A mobile stand has four steel legs of 89 mm square tube, whose undersides lie 184 mm above the floor. Each needs a piece at its outer end that carries a levelling foot.

- Heights are from the floor. The piece is fixed to the leg's flat underside.
- The foot's M12 stud is vertical, on the leg's centreline, 50 mm from the leg's end. Its thread runs from 40 to 160 mm.
- An M12 weld nut, 10.8 mm high, takes the stud. A centring collar under it, 14.8 mm across, sits in the hole. It must go in from the side and lie about 100 mm up.
- The foot must be able to rise 20 mm from there.
- Load: 1 kN straight up, indoors.
- The piece may not stick out past the leg's end or sides.
- 6,000 a year.

The piece has to fill the height between leg and nut, yet leave room for a stud that rises to 180 mm. A hollow section does both. I saw 100 mm lengths of the leg's own size of tube, 89 mm square with 3.5 mm walls, in S235, which welds to the leg without preparation. Its lower face then lies at 184 − 89 = 95 mm, and the nut sits on the wall at 98.5 mm. The upper wall starts at 180.5 mm, just above the raised stud.

The ends stay open, so the nut goes in from the side. Only the lower wall is drilled, 15 mm for the nut's collar. A 13 mm hole, enough for the M12 stud, would be 1.8 mm too small for the collar, which would hold the nut off the wall where it is to be welded. The foot pushes the nut up, so the nut's welds pull on that wall. Taken as a strip clamped at both sides, 82 mm wide and 85 mm long beside the hole, that wall bends at 6 × (1000 × 82 / 8) / (85 × 3.5²) = 59 MPa, a quarter of the steel's yield.

CAD program (CadQuery, mm):

```python
"""Foot block. The origin is the middle of the tube, on the stud's axis and 139.5 mm above the floor; x runs along the leg, z up."""

import cadquery as cq

COLLAR_HOLE = 15  # takes the weld nut's centring collar, 14.8 across
LEG = 89
LEG_WALL = 3.5
LEG_R = 8
BLOCK_L = 100


def square_tube(size, wall, radius, length):
    bore = size - 2 * wall
    outer = cq.Workplane("XY").box(length, size, size).edges("|X").fillet(radius)
    inner = cq.Workplane("XY").box(length, bore, bore).edges("|X").fillet(radius - wall)
    return outer.cut(inner)


def make_foot_block():
    tube = square_tube(LEG, LEG_WALL, LEG_R, BLOCK_L)
    hole = cq.Workplane("XY").circle(COLLAR_HOLE / 2).extrude(-LEG)
    return tube.cut(hole)


result = make_foot_block()
```
